In a robot's elbow, a hollow shaft of 27.03 mm carries a gear driven by a pinion of 27 teeth, module 1, 20°, at 37.5 mm between centres. Measured from the shaft's rear end, a ball bearing takes the first 7 mm, the pinion's teeth lie at 8 to 18 mm, and a key 3 mm wide, standing 1.2 mm out of the shaft, lies at 17 to 27. A 38 x 55 x 7 lip seal at 23 to 30 mm must shut the gears' grease in; it is pushed on from the front. The surrounding bore is 52 mm. Peak torque is 1.1 N m, speed up to 3,100 rpm both ways. 1,500 a year.

The seal lies where the key is, and a lip can't run across a keyway. So the gear gets a long hub of 38 mm that covers the key and serves as the seal's track. At 3,100 rpm the lip rubs at 6 m/s, which calls for a hard, ground surface. 42CrMo4, turned, hobbed, hardened and ground, gives that and good teeth in one piece.

The distance fixes 2 × 37.5 − 27 = 48 teeth, with a tip circle of 50 mm in the 52 mm bore. The face runs from 9 to 18 mm, 2 mm clear of the bearing. The tooth force is only 1.1 / 0.024 = 46 N.

From 30 to 33 mm the hub tapers to 35.8 mm, about 20°, so the lip slides on without being cut. The 27 mm bore is a press fit on the shaft, and the keyway leaves 4.1 mm of hub under the track. It runs right through, 0.2 mm clear above the key; whether grease creeps out there is to be tested.

CAD program (CadQuery, mm):

```python
"""Roll gear."""

import math
import cadquery as cq


def polar(r, angle):
    return r * math.cos(math.radians(angle)), r * math.sin(math.radians(angle))


BACKLASH = 0.08
ROLL_GEAR = (1, 48, 9, 18)  # module, teeth, start, end
ROLL_SEAL = (38, 55, 7)
ROLL_JOURNAL = 27
ROLL_KEY = (3, 10)
ROLL_KEY_DEPTH = 1.8
ROLL_KEY_TOP = ROLL_JOURNAL / 2 - ROLL_KEY_DEPTH + ROLL_KEY[0]
ROLL_KEYWAY = ROLL_KEY_TOP + 0.2
ROLL_TRACK_END, ROLL_GEAR_END = 30, 33  # the seal runs on the gear's hub, behind a lead-in of 20 degrees
LEAD_IN = 35.8
EDGE = 0.3


def turned_blank():
    """The gear blank with its hub and bore, edges chamfered."""
    module, teeth, start, end = ROLL_GEAR
    tip, hub, lead, bore = module * (teeth + 2) / 2, ROLL_SEAL[0] / 2, LEAD_IN / 2, ROLL_JOURNAL / 2
    points = [
        (tip - EDGE, start),
        (tip, start + EDGE),
        (tip, end - EDGE),
        (tip - EDGE, end),
        (hub, end),
        (hub, ROLL_TRACK_END),
        (lead, ROLL_GEAR_END - EDGE),
        (lead - EDGE, ROLL_GEAR_END),
        (bore + EDGE, ROLL_GEAR_END),
        (bore, ROLL_GEAR_END - EDGE),
        (bore, start + EDGE),
        (bore + EDGE, start),
    ]
    return cq.Workplane("XZ").polyline(points).close().revolve(360, (0, 0, 0), (0, 1, 0))


def tooth_gaps(module, teeth, start, end):
    """The gaps between involute teeth of 20 degrees, one of the teeth on +X."""
    pitch, pressure = module * teeth / 2, math.radians(20)
    base, root, tip = pitch * math.cos(pressure), pitch - 1.25 * module, pitch + 1.1 * module

    def half(r):
        roll = math.acos(min(base / r, 1))
        return math.degrees((math.pi * module / 2 - BACKLASH) / (2 * pitch) + math.tan(pressure) - pressure - math.tan(roll) + roll)

    radii = [root, pitch, tip]
    lower, upper = [[polar(r, side * (180 / teeth - half(r))) for r in radii] for side in (-1, 1)]
    gap = (
        cq.Workplane("XY")
        .moveTo(*lower[0])
        .threePointArc(lower[1], lower[2])
        .lineTo(*upper[2])
        .threePointArc(upper[1], upper[0])
        .close()
        .extrude(end - start)
        .val()
    )
    return (
        cq.Workplane("XY", origin=(0, 0, start))
        .polarArray(0, 180 / teeth, 360, teeth)
        .eachpoint(lambda loc: gap.moved(loc), useLocalCoordinates=True)
    )


def roll_keyway():
    return cq.Workplane("XY").center(ROLL_KEYWAY - 3, 0).rect(6, ROLL_KEY[0]).extrude(40, both=True)


result = turned_blank().cut(tooth_gaps(*ROLL_GEAR)).cut(roll_keyway())
```
